- Joins the upper ends of two shock absorbers, left and right, to the underside of a robot's top deck. Datum: that underside, at the bracket's centre.
- Two M3 × 5 screws come down through the 2 mm deck, 5.5 mm left and right. No nut can be held there.
- The shocks' pivot balls sit 10 mm left and right, 7 mm down. Each is 8.8 mm long fore and aft, and an M2.5 screw through it must clamp it at both ends.
- The shock's eye is 8.4 mm across and swings between 26° and 38° below level. Beyond it the shock widens to a cap 13.5 mm across, which comes within 4.7 mm of the pivot beside the ball.
- Each shock pushes with 21 N standing and 37 N where its bump stop begins.
- Needed: 15,000 a year.

The shocks push up and toward each other, so their sideways forces cancel in one common bracket and the rest presses it against the deck. The screws hold it up when the wheels hang, and keep it in place when one wheel rises and the sideways forces differ. Four turns of M3, tapped straight into a 2 mm web, are enough for that and need no nut.

It is a small U of aluminium 5052-H32, stamped and bent. The legs are 9 mm apart inside, 0.1 mm clear of the ball at each end, and thin enough for the M2.5 screw to draw them shut. This puts each pivot in double shear.

Each leg ends in a 4 mm radius about the pin, which leaves 0.7 mm to the shock's cap as it swings. The eye's top passes 0.8 mm under the web.

The holes lie close to the bends, which would distort them, so they are drilled and tapped after bending.

The model, in CadQuery:

```python
"""Shock bracket."""

import cadquery as cq

SHEET = 2
BEND_R = 2
M25_CLEAR = 2.6
EAR_R = 4
PIN_Y, PIN_DROP = 10, 7  # the upper shock pin
FORK_GAP, FORK_BOLT_Y = 9, 5.5
FORK_L = 2 * (PIN_Y + EAR_R)
FORK_DEPTH = PIN_DROP + EAR_R


def bracket(gap, length, depth):
    """A U that hangs from z = 0, its legs across X."""
    base = cq.Workplane("XY", origin=(0, 0, -depth))
    inside = (
        base.box(gap, length, depth - SHEET, centered=(True, True, False))
        .edges("|Y and >Z").fillet(BEND_R)
    )
    return (
        base.box(gap + 2 * SHEET, length, depth, centered=(True, True, False))
        .edges("|Y and >Z").fillet(BEND_R + SHEET)
        .edges("|X and <Z").fillet(EAR_R)
        .cut(inside)
    )


pins = (
    cq.Workplane("YZ")
    .pushPoints([(PIN_Y, -PIN_DROP), (-PIN_Y, -PIN_DROP)])
    .circle(M25_CLEAR / 2)
    .extrude(FORK_GAP, both=True)
)

result = (
    bracket(FORK_GAP, FORK_L, FORK_DEPTH)
    .faces(">Z").workplane(origin=(0, 0, 0))
    .pushPoints([(0, FORK_BOLT_Y), (0, -FORK_BOLT_Y)])
    .hole(3)  # tapped M3
    .cut(pins)
)
```
